Cover for the battery of a model truck; a child lifts it off at every charge. One per truck, 20,000 a year.

The pack is 70 x 37 x 19 mm. Put the datum at the centre of its underside, x forward. The chassis has a track for the cover's edge at z = 0, 2.5 mm wide, with an outer outline of 81.4 x 50.4 mm; lugs that locate the pack stand inside it. A strap lies lengthwise over the cover with its underside at z = 20.8 mm, and is all that holds it down. Two 2.6 mm leads leave the pack's front end and cross the chassis rim between y = 11 and 17, at z = 8 to 13 mm. They stay in place when the cover is lifted.

If the truck lands on its roof, the pack pushes up with 9 N. The pack warms in use and needs some air. Expect mud and splashes.

A shallow box in ABS, moulded with its rim at the parting, is light and keeps its shape, so it drops into the track each time.

The cover is 81 x 50 mm outside, 0.4 mm less than the track each way. The walls are 1.8 mm, which fits the 2.5 mm track and clears the lugs. The height, 20.8 mm, is the pack's 19 mm plus 0.3 mm of room and the roof, and the strap rests on the roof. A roof as thick as the walls would just meet a pack of full height and leave nothing for tolerance: a pack 0.3 mm too thick would lift the rim off the track and press on the strap. The roof is therefore 1.5 mm thick, or 1 mm under the recesses in its top, which makes the inside 19.3 mm high. The thick pack then fits; one 0.3 mm too thin has 0.6 mm of play, and I accept that it can rattle. In a roll the pack's 9 N goes straight through the roof into the strap.

The front wall has a notch 9 mm wide, open at the bottom and 13.8 mm high. The cover comes down over the leads and nobody has to thread them.

Twelve slots, 1.4 x 5.2 mm, in the roof let warm air out. Within 18.5 mm of the centre line they would lie over the pack: one of full height leaves only 0.3 mm under the roof, and a thick one would shut them. They therefore stand in two rows of six at y = 20.5 and -20.5 mm, over the 4.4 mm gap between the pack and the side walls. They also let splashes in; I keep them narrow and accept that. The corners have 6 mm radii and the top edge is rounded by 2.2 mm for small hands.

The model, in CadQuery:

```python
"""Battery lid, in the truck's coordinates: x is forward, z up, and the brief's datum lies at (-33.5, 36, 56.2)."""

from math import radians, tan
import cadquery as cq

DRAFT = 1
PACK = (70, 37, 19)
LID_X, LID_Y, LID_TOP, LID_WALL = (-74, 7), (11, 61), 77, 1.8
BAY_Z = LID_TOP - LID_WALL - PACK[2]
LID_ROOF = LID_WALL - 0.3  # room for a pack that is 0.3 mm too thick


def oblong(length, width, r):
    return cq.Sketch().rect(length, width).vertices().fillet(r)


def battery_lid_room():
    """The lid's inside, and the way out for the leads."""
    room = (
        cq.Workplane("XY", origin=(centre, middle, BAY_Z))
        .placeSketch(oblong(length - 2 * LID_WALL, width - 2 * LID_WALL, 6 - LID_WALL))
        .extrude(under - BAY_Z, taper=DRAFT)
    )
    height = 70 - (BAY_Z - 1)
    spread = 2 * height * tan(radians(DRAFT))
    leads = (
        cq.Workplane("XY", origin=(LID_X[1] - 1, 49.5, BAY_Z - 1))
        .rect(4 + spread, 9 + spread)
        .extrude(height, taper=DRAFT)
    )
    return room.union(leads)


length, width = LID_X[1] - LID_X[0], LID_Y[1] - LID_Y[0]
centre, middle = sum(LID_X) / 2, sum(LID_Y) / 2
under = LID_TOP - LID_ROOF

lid = (
    cq.Workplane("XY", origin=(centre, middle, BAY_Z))
    .placeSketch(oblong(length, width, 6))
    .extrude(LID_TOP - BAY_Z, taper=DRAFT)
    .faces(">Z")
    .edges()
    .fillet(2.2)
    .cut(battery_lid_room())
)
lid = (
    lid.faces(">Z")
    .workplane(origin=(-13.5, middle, LID_TOP))
    .placeSketch(oblong(25, 32, 2.5))
    .cutBlind(-0.5)
)
lid = (
    lid.faces(">Z")
    .workplane(origin=(-49.85, middle, LID_TOP))
    .pushPoints([(0, -12), (0, 0), (0, 12)])
    .slot2D(25.7 + 6.5, 6.5)
    .cutBlind(-0.5)
)
# air slots, over the gaps beside the pack
lid = (
    lid.faces(">Z")
    .workplane(origin=(centre, middle, LID_TOP))
    .rarray(11, 41, 6, 2)
    .slot2D(3.8 + 1.4, 1.4)
    .cutBlind(-LID_ROOF)
)

result = lid
```
